Body of a hand-held pipette that hangs on the forefinger. Millimetres, up the plunger axis from its lower rim; angles from the ejector side.

- Calibration nut: M20×1, top at 111; its friction ring needs an 18 bore at 99.75.
- Stop sleeve (17.4 across) and 16 spring: floor at 82.5, passing a 7.6 spigot.
- Volume nut, 16.2 across: stops at 80, travels 13 down, kept from turning by three 2.7 grooves starting 6.95 off axis.
- Counter: flange 19.6 below 10.75, then 18.1 narrowing to 16.6 at 53.9; at 0° pinions reach 13.3 and, up to 19, a key 8.9 wide reaches 14.8; barbs at 30, at 72° and 252°.
- Pane: 8.8×24.3×1.1 at 40.5, 252°, showing 6.5×21. Its clips, 6.3 over the rails and 7.3 over the barbs, catch 8.8 off axis.
- Ejector pusher, 0°: 15.4 wide, reaching 17.4; stops at 77, where a 3 spring stands 13.25 off axis. Its sleeve's collar enters 8, reaching 16.3.
- Finger-rest trim: clips, 5.4 over the legs, 6.4 over the barbs.

Thumb loads 50 N. Ethanol wipes. 50,000 yearly.

Everything but the window enters from one end or the other, so the body is a tube moulded in ABS between two long cores. They meet at a 2.5 mm shoulder, which stops the volume nut from below and the sleeve from above. Its 8.4 mm hole passes the spigot. The outside has 0.5° of draft and the counter's bore 0.6°.

Three ribs, up to 2.4 mm wide, keep the volume nut from turning. Their ends at 54.2 mm also back the counter, with 0.3 mm to spare.

A drop-shaped housing behind the bore carries the pusher. Its ledge at 77 mm takes the 50 N, and a peg there holds the spring upright.

The hook curves down over the forefinger, so the hand need not squeeze. A pocket cores out its thick root, and a slot through it takes the trim's clips.

Slides form the window and the hole for the opposite barb. The M20×1 thread is cut after moulding, 7 mm deep, above a taper that leads the friction ring into its bore.

The part in FreeCAD (millimetres):

```python
"""Handle."""

import math
import FreeCAD as App
import Part
from FreeCAD import Vector

DRAFT, BORE_DRAFT = 0.5, 0.6
SLOPE = math.tan(math.radians(DRAFT))
FACETS = 10
FACET = 360 / FACETS
TOP_Z, HOUSING_Z, APOTHEM, BACK_APOTHEM = 111, 95, 12.2, 11.9
HOUSING, BACK_ANGLE, HOUSING_WALL = (11.75, 14.5, 19), 44, 1.2  # drop outline: radius, x of its corners, x of its back
MOUTH_D, MOUTH_Z, MOUTH_INSET = 20.5, 11, 1.9
WINDOW_ANGLE, WINDOW_Z, OPENING = 7 * FACET, 40.5, (6.5, 21)
PANE = (9, 24.5)
PANE_R = 10.45
THREAD_D = 20
THREAD_CORE = 19
CALIBRATION_TAP_Z = 104
RING_SEAT_D, RING_SEAT_Z = 18, 101.5  # bore of the friction ring, which passes clear of the thread
RING_LEAD = math.tan(math.radians(25))  # slope of the taper that leads that ring in, and stops the nut short of the tap's lead
BORE_D, SHOULDER_Z, SHOULDER_T, SHOULDER_HOLE = 18.3, 80, 2.5, 8.4
RIB_Z = 54.2
RIB_R = 7.1
RIB_W = 2.4
RIBS = 3
DIVIDER_R, CHANNEL_X, ROD_WAY_X = 11.3, 8.7, 10.8  # the ejector's channel above and below its ledge
LEDGE_Z, LEDGE_T, PEG, SLOT_W = 77, 2, (2, 6), 9  # seat and peg of the ejector spring, slot for the pinions
HOOK_BEND_X, HOOK_R, HOOK_DROOP = -18.5, 10, 62
HOOK_ROWS = [(-9, 5.8, 9), (-4.5, 6.2, 7.3), (0, 6.5, 6.3), (5, 6.6, 5.2), (10, 6.6, 4.3), (14, 6.3, 4.2), (17, 5.4, 4), (18.8, 3.9, 3.4), (19.6, 2.2, 2.4)]
COVER_X = -11.5
COVER_W = 10.4
COVER_BEND = 40
COVER_SUNK = 0.6
CATCH_X, CATCH, CATCH_Z = -18.5, (5.5, 5.6), 107  # the slot through the hook
POCKET_X, POCKET, POCKET_DEPTH = -13.3, (2.2, 7), 5  # cores out the hook's root
KEYWAY_R, KEYWAY_W = 9.2, 8.5  # two keyways; the barbs of window and carrier catch at their floors
SILL_Z = WINDOW_Z - OPENING[1] / 2
MODULE, RING_TEETH, PINION_TEETH = 0.7, 20, 8
PINION_TIP = 3.5
AXLE_X = MODULE * (RING_TEETH + PINION_TEETH) / 2
ARM_R = 8.15
ARM_BARB = (9.8, 5.6, 2)
HOLLOW_X = 11
HOLLOW_R = 4
EJECTOR_SPRING_X = 13.25

ORIGIN, UP = Vector(0, 0, 0), Vector(0, 0, 1)


def polar(r, angle):
    return r * math.cos(math.radians(angle)), r * math.sin(math.radians(angle))


def polygon(points):
    return Part.makePolygon(points + points[:1])


def rectangle(width, height, x=0, z=0):
    """Corners of a level rectangle centred on (x, 0, z)."""
    w, h = width / 2, height / 2
    return [Vector(x + w, h, z), Vector(x - w, h, z), Vector(x - w, -h, z), Vector(x + w, -h, z)]


def frustum(base, top):
    """Solid with flat sides between two similar polygons."""
    faces = [Part.Face(polygon(base)), Part.Face(polygon(top))]
    for i in range(len(base)):
        faces.append(Part.Face(polygon([base[i - 1], base[i], top[i], top[i - 1]])))
    return Part.Solid(Part.Shell(faces))


def drafted_block(width, height, z, length, x=0):
    """Block that starts at z and narrows along its length, which may point down."""
    inset = abs(length) * SLOPE
    return frustum(
        rectangle(width, height, x, z),
        rectangle(width - 2 * inset, height - 2 * inset, x, z + length),
    )


def rounded_block(width, height, radius, length, taper):
    """Block with rounded corners that stands on the XY plane and narrows upwards."""
    inset = length * math.tan(math.radians(taper))
    x, y = width / 2 - radius, height / 2 - radius
    across = frustum(rectangle(width, 2 * y), rectangle(width - 2 * inset, 2 * y, z=length))
    along = frustum(rectangle(2 * x, height), rectangle(2 * x, height - 2 * inset, z=length))
    corners = [
        Part.makeCone(radius, radius - inset, length, ORIGIN, UP, 90)
        .rotated(ORIGIN, UP, angle)
        .translated(Vector(corner_x, corner_y, 0))
        for corner_x, corner_y, angle in ((x, y, 0), (-x, y, 90), (-x, -y, 180), (x, -y, 270))
    ]
    return across.multiFuse([along] + corners).removeSplitter()


def ring_lead_z(r):
    """Height at which the taper beneath the handle's thread has that radius."""
    return RING_SEAT_Z + (r - RING_SEAT_D / 2) / RING_LEAD


def drop(r, corner_x, back_x, inset=0, z=0):
    """Round in front, two flats parallel to the handle's side facets, and from their corners a blunt, rounded back."""
    (c, s), (back_c, back_s) = polar(1, 2 * FACET), polar(1, BACK_ANGLE)
    slant = corner_x * back_c + (r - corner_x * c) / s * back_s - inset
    r, back_x = r - inset, back_x - inset
    corner_x = (slant * s - r * back_s) / (back_c * s - c * back_s)
    centre = (back_x - slant) / (1 - back_c)
    side = [
        Vector(r * c, r * s, z),
        Vector(corner_x, (r - corner_x * c) / s, z),
        Vector(centre + (back_x - centre) * back_c, (back_x - centre) * back_s, z),
    ]
    other = [Vector(p.x, -p.y, z) for p in side]
    front = Part.Arc(side[0], Vector(-r, 0, z), other[0]).toShape()
    back = Part.Arc(other[2], Vector(back_x, 0, z), side[2]).toShape()
    return Part.Wire([front] + Part.makePolygon(other).Edges + [back] + Part.makePolygon(side[::-1]).Edges)


def drafted_drop(bottom_z, bottom_inset, top_z, top_inset):
    """The housing's outline, inset by different amounts at its two ends."""
    ends = [drop(*HOUSING, bottom_inset, bottom_z), drop(*HOUSING, top_inset, top_z)]
    return Part.makeLoft(ends, True, True)


def over_hook(lift=0):
    """The room above the top of handle and hook."""
    def on_bend(angle):
        x, z = polar(HOOK_R + lift, 90 + angle)
        return Vector(HOOK_BEND_X + x, -40, TOP_Z - HOOK_R + z)

    start = Vector(HOOK_BEND_X, -40, TOP_Z + lift)
    bend_end = on_bend(HOOK_DROOP)
    dx, dz = polar(80, 180 + HOOK_DROOP)
    far = bend_end + Vector(dx, 0, dz)
    bend = Part.Arc(start, on_bend(HOOK_DROOP / 2), bend_end).toShape()
    rest = Part.makePolygon([
        bend_end, far, Vector(far.x, -40, 160), Vector(60, -40, 160), Vector(60, -40, TOP_Z + lift), start,
    ])
    return Part.Face(Part.Wire([bend] + rest.Edges)).extrude(Vector(0, 80, 0))


def hook_plane(way):
    """Square to the hook's top at that way from the start of its bend; x across, y out of the top."""
    bent = min(max(way, 0), math.radians(HOOK_DROOP) * HOOK_R)
    angle = bent / HOOK_R
    out = Vector(-math.sin(angle), 0, math.cos(angle))
    along = Vector(-math.cos(angle), 0, -math.sin(angle))
    origin = Vector(HOOK_BEND_X, 0, TOP_Z - HOOK_R) + out * HOOK_R + along * (way - bent)
    return App.Placement(origin, App.Rotation(Vector(0, -1, 0), out, along, "ZXY"))


def hook_section(half, depth):
    """Flat on top, with leaning sides and two rounded corners beneath."""
    radius = min(0.45 * half, 0.55 * depth)
    lean = math.atan2(depth + 0.5, 0.3)
    reach = radius * math.tan(lean / 2)  # from the sharp corner to the ends of its arc
    corner_x = half - 0.3
    to_corner = radius / math.hypot(reach, radius)
    right = [
        Vector(half, 0.5, 0),
        Vector(corner_x + reach * math.cos(lean), -depth + reach * math.sin(lean), 0),
        Vector(corner_x - reach + reach * to_corner, -depth + radius - radius * to_corner, 0),
        Vector(corner_x - reach, -depth, 0),
    ]
    left = [Vector(-p.x, p.y, 0) for p in right]
    return Part.Wire([
        Part.LineSegment(right[0], left[0]).toShape(),
        Part.LineSegment(left[0], left[1]).toShape(),
        Part.Arc(left[1], left[2], left[3]).toShape(),
        Part.LineSegment(left[3], right[3]).toShape(),
        Part.Arc(right[3], right[2], right[1]).toShape(),
        Part.LineSegment(right[1], right[0]).toShape(),
    ])


def cover_plate(play, lift):
    """The hook cover's plate, or with play its rebate."""
    end_x = HOOK_BEND_X + polar(HOOK_R, 90 + COVER_BEND)[0]
    plate = Part.makeBox(
        COVER_X - end_x + 2 * play, COVER_W + 2 * play, HOOK_R + 2,
        Vector(end_x - play, -COVER_W / 2 - play, TOP_Z - HOOK_R),
    )
    upright = [edge for edge in plate.Edges if edge.BoundBox.ZLength > 1]
    return plate.makeFillet(2.5 + play, upright).common(over_hook(-COVER_SUNK)).cut(over_hook(lift))


def handle_upper_hollows():
    """What is open to the top: blow-out chamber, ejector channel, and the pockets of the hook."""
    end_z = TOP_Z + 1
    behind_channel = Part.Face(polygon([
        Vector(CHANNEL_X, -30, LEDGE_Z),
        Vector(60, -30, LEDGE_Z),
        Vector(60, -30, end_z),
        Vector(CHANNEL_X - (end_z - LEDGE_Z) * SLOPE, -30, end_z),
    ])).extrude(Vector(0, 60, 0))
    hollows = drafted_drop(
        LEDGE_Z, HOUSING_WALL + (HOUSING_Z - LEDGE_Z) * SLOPE,
        end_z, HOUSING_WALL - (end_z - HOUSING_Z) * SLOPE,
    ).common(behind_channel)

    # Above the housing the two facets beside the ejector's channel lean the other way
    def wedge_outline(apothem, z):
        wedge_x = apothem / math.cos(math.radians(FACET))
        wedge_y = apothem / math.sin(math.radians(FACET))
        return [Vector(wedge_x, 0, z), Vector(0, wedge_y, z), Vector(0, -wedge_y, z)]

    wedge = frustum(
        wedge_outline(BACK_APOTHEM, HOUSING_Z),
        wedge_outline(BACK_APOTHEM - (end_z - HOUSING_Z) * SLOPE, end_z),
    )
    outside = Part.makeBox(60, 60, end_z - HOUSING_Z, Vector(5, -30, HOUSING_Z)).cut(wedge)
    # The divider's seam is turned away from the channel
    divider = Part.makeCone(
        DIVIDER_R + (TOP_Z - LEDGE_Z) * SLOPE, DIVIDER_R - SLOPE, end_z - LEDGE_Z, Vector(0, 0, LEDGE_Z)
    ).rotated(ORIGIN, UP, 180)
    peg = Part.makeCone(PEG[0] / 2, PEG[0] / 2 - 0.4, PEG[1], Vector(EJECTOR_SPRING_X, 0, LEDGE_Z))

    hole, seat, core, floor = SHOULDER_HOLE / 2, RING_SEAT_D / 2, THREAD_CORE / 2, SHOULDER_Z + SHOULDER_T
    profile = [
        (0, SHOULDER_Z), (hole, SHOULDER_Z), (hole, floor), (seat - (RING_SEAT_Z - floor) * SLOPE, floor), (seat, RING_SEAT_Z),
        (core - 0.04, ring_lead_z(core - 0.04)), (core + 0.05, end_z), (0, end_z),
    ]
    chamber = Part.Face(polygon([Vector(x, 0, z) for x, z in profile])).revolve(ORIGIN, UP, 360)
    catch = drafted_block(*CATCH, TOP_Z, CATCH_Z - TOP_Z, x=CATCH_X)
    pocket = (
        rounded_block(*POCKET, 0.8, POCKET_DEPTH, 1)
        .rotated(ORIGIN, Vector(1, 0, 0), 180)
        .translated(Vector(POCKET_X, 0, TOP_Z))
    )
    return (
        hollows.fuse(outside)
        .cut(divider)
        .cut(peg)
        .fuse(chamber)
        .fuse(cover_plate(0.1, 1))
        .fuse(catch)
        .fuse(pocket)
    )


def handle_lower_hollows():
    """What is open to the rim: mouth, counter bore with its ribs, pinion slot, keyways and the way of the ejector rod."""
    # The seams of divider and ledge are turned away from the rod's way
    divider = Part.makeCone(
        DIVIDER_R, DIVIDER_R + (LEDGE_Z - MOUTH_Z) * SLOPE, LEDGE_Z - MOUTH_Z, Vector(0, 0, MOUTH_Z)
    ).rotated(ORIGIN, UP, 180)
    rod_way_wall = drafted_block(2 * ROD_WAY_X, 30, LEDGE_Z, MOUTH_Z - LEDGE_Z)
    ledge = Part.makeCylinder(
        HOLLOW_R - 0.25, LEDGE_T, Vector(HOLLOW_X, 0, LEDGE_Z - LEDGE_T)
    ).rotated(Vector(HOLLOW_X, 0, 0), UP, 180)
    hollows = (
        drafted_drop(0, MOUTH_INSET, LEDGE_Z, MOUTH_INSET + LEDGE_Z * SLOPE)
        .cut(divider)
        .cut(rod_way_wall)
        .cut(ledge)
    )
    for d, to, draft in ((MOUTH_D, MOUTH_Z, 1.2), (BORE_D, SHOULDER_Z, BORE_DRAFT)):
        hollows = hollows.fuse(Part.makeCone(d / 2, d / 2 - to * math.tan(math.radians(draft)), to))

    slot_length = AXLE_X + PINION_TIP
    pinion_slot = drafted_block(slot_length, SLOT_W, MOUTH_Z, RIB_Z - MOUTH_Z, x=slot_length / 2)
    keyways = drafted_block(
        2 * KEYWAY_R, KEYWAY_W, MOUTH_Z, WINDOW_Z + PANE[1] / 2 - MOUTH_Z
    ).rotated(ORIGIN, UP, WINDOW_ANGLE)
    hollows = hollows.fuse(pinion_slot).fuse(keyways)
    for i in range(RIBS):
        rib = drafted_block(2.5, RIB_W, SHOULDER_Z, RIB_Z - SHOULDER_Z, x=RIB_R + 1.25)
        hollows = hollows.cut(rib.rotated(ORIGIN, UP, 180 + i * 360 / RIBS))
    spread = 2 * 8 * math.tan(math.radians(1))
    catch = Part.makeLoft([
        polygon(rectangle(CATCH[0], CATCH[1] + 1.6, CATCH_X, CATCH_Z)),
        polygon(rectangle(CATCH[0] + spread, CATCH[1] + 1.6 + spread, CATCH_X, CATCH_Z - 8)),
    ], True, True)
    return hollows.fuse(catch)


WINDOW_PLANE = App.Placement(
    Vector(*polar(PANE_R, WINDOW_ANGLE), WINDOW_Z),
    App.Rotation(
        Vector(*polar(1, WINDOW_ANGLE + 90), 0),
        UP,
        Vector(*polar(1, WINDOW_ANGLE), 0),
        "ZXY",
    ),
)


def handle_window():
    """The window's opening and rebate."""
    opening = Part.makeBox(*OPENING, 2.8, Vector(-OPENING[0] / 2, -OPENING[1] / 2, -2.8))
    rebate = rounded_block(*PANE, 0.6, 30, -1)
    window = opening.fuse(rebate)
    window.Placement = WINDOW_PLANE
    return window


def handle_catch():
    """The hole for the carrier's second barb, opposite the window's sill"""
    height = ARM_BARB[2] + 0.4
    hole = Part.makeBox(30, OPENING[0], height, Vector(-ARM_R - 30, -OPENING[0] / 2, SILL_Z))
    return hole.rotated(ORIGIN, UP, WINDOW_ANGLE)


def handle_moulding():
    # Finger hook: flat on top, rounded beneath
    sections = []
    for way, half, depth in HOOK_ROWS:
        outline = hook_section(half, depth)
        outline.Placement = hook_plane(way)
        sections.append(outline)
    hook = Part.makeLoft(sections, True, False, False, 8).cut(over_hook())

    def grip_outline(apothem, z):
        r = apothem / math.cos(math.pi / FACETS)
        return [Vector(*polar(r, 90 + i * FACET), z) for i in range(FACETS)]

    grip = frustum(grip_outline(APOTHEM - TOP_Z * SLOPE, 0), grip_outline(APOTHEM, TOP_Z))
    housing = drafted_drop(0, HOUSING_Z * SLOPE, HOUSING_Z, 0)
    handle = hook.fuse(grip).fuse(housing)
    for hollow in (handle_upper_hollows(), handle_lower_hollows(), handle_window(), handle_catch()):
        handle = handle.cut(hollow)
    return handle


thread = Part.makeCylinder(THREAD_D / 2, TOP_Z - CALIBRATION_TAP_Z, Vector(0, 0, CALIBRATION_TAP_Z))

result = handle_moulding().cut(thread).removeSplitter()
Part.show(result)
```
